Needed: the see-through side of a seed hopper in a hanging bird feeder, which also meters the seed. Each feeder has two, so 40,000 a year.

- It slides down between two wooden walls 198 mm apart, in grooves 2.5 mm wide and 6.5 mm deep that lean outward 11°. It must still slide when the wood is damp.
- It stands on the floor. The roof's underside crosses the grooves 156 mm up, measured along them.
- The floor has a 6 mm drain on the pane's line, 91 mm either side of the middle. The pane should narrow these so that seed stays in.
- Seed with grains up to 10 mm long, 0.65 kg per litre, fills the hopper to the top. It must run out into a trough 45 mm wide with a 17 mm lip, and stop by itself.
- Sun, rain and frost; the owner takes the front one out to wash it. The feeder is a low-priced article.

Seed stops by itself when its heap blocks the opening it came from, so the pane needs only a low slot at its foot. The slot is 15 mm high along the pane, 14.7 mm upright. At a repose angle of about 30° the heap runs out 25 mm, well inside the 45 mm trough.

The slot is 166 mm long with 10 mm corners. It leaves two feet, each 21.5 mm long, which stand across the drains and halve them.

Clear PET, 2 mm thick, is cheap and tough, and a steel-rule die cuts the whole outline in one stroke. It must be a UV-stabilised grade, because plain PET yellows and turns brittle in the sun. The sheet has 0.5 mm of play in the groove. Its length of 209 mm leaves 2 mm endways, and even when pushed to one side it keeps 4.5 mm in the other groove. I estimate that the seed bows it by some 5 mm, which a test must confirm; that would draw the edges in by only 0.3 mm.

At 155 mm high it stops just short of the roof. The outer corners are rounded to 1 mm.

The part in FreeCAD (millimetres):

```python
"""Pane. Flat, with its two feet on y = 0 and the seed outlet between them."""

import FreeCAD as App
import Part
from FreeCAD import Vector

WALL_SPAN = 198
GROOVE_DEPTH = 6.5
PANE_T = 2
PANE_H, PANE_PLAY = 155, 2  # height; end play in the grooves
PANE_R = 1  # corners
OUTLET_L, OUTLET_H, OUTLET_R = 166, 15, 10
PANE_L = WALL_SPAN + 2 * GROOVE_DEPTH - PANE_PLAY


def upright_edges(box):
    return [e for e in box.Edges if abs(e.Vertexes[0].Z - e.Vertexes[-1].Z) > 1e-6]


outlet = Part.makeBox(OUTLET_L, 2 * OUTLET_H, PANE_T, Vector(-OUTLET_L / 2, -OUTLET_H, 0))
outlet = outlet.makeFillet(OUTLET_R, upright_edges(outlet))

pane = Part.makeBox(PANE_L, PANE_H, PANE_T, Vector(-PANE_L / 2, 0, 0))
pane = pane.makeFillet(PANE_R, upright_edges(pane))
pane = pane.cut(outlet)

result = pane
Part.show(result)
```
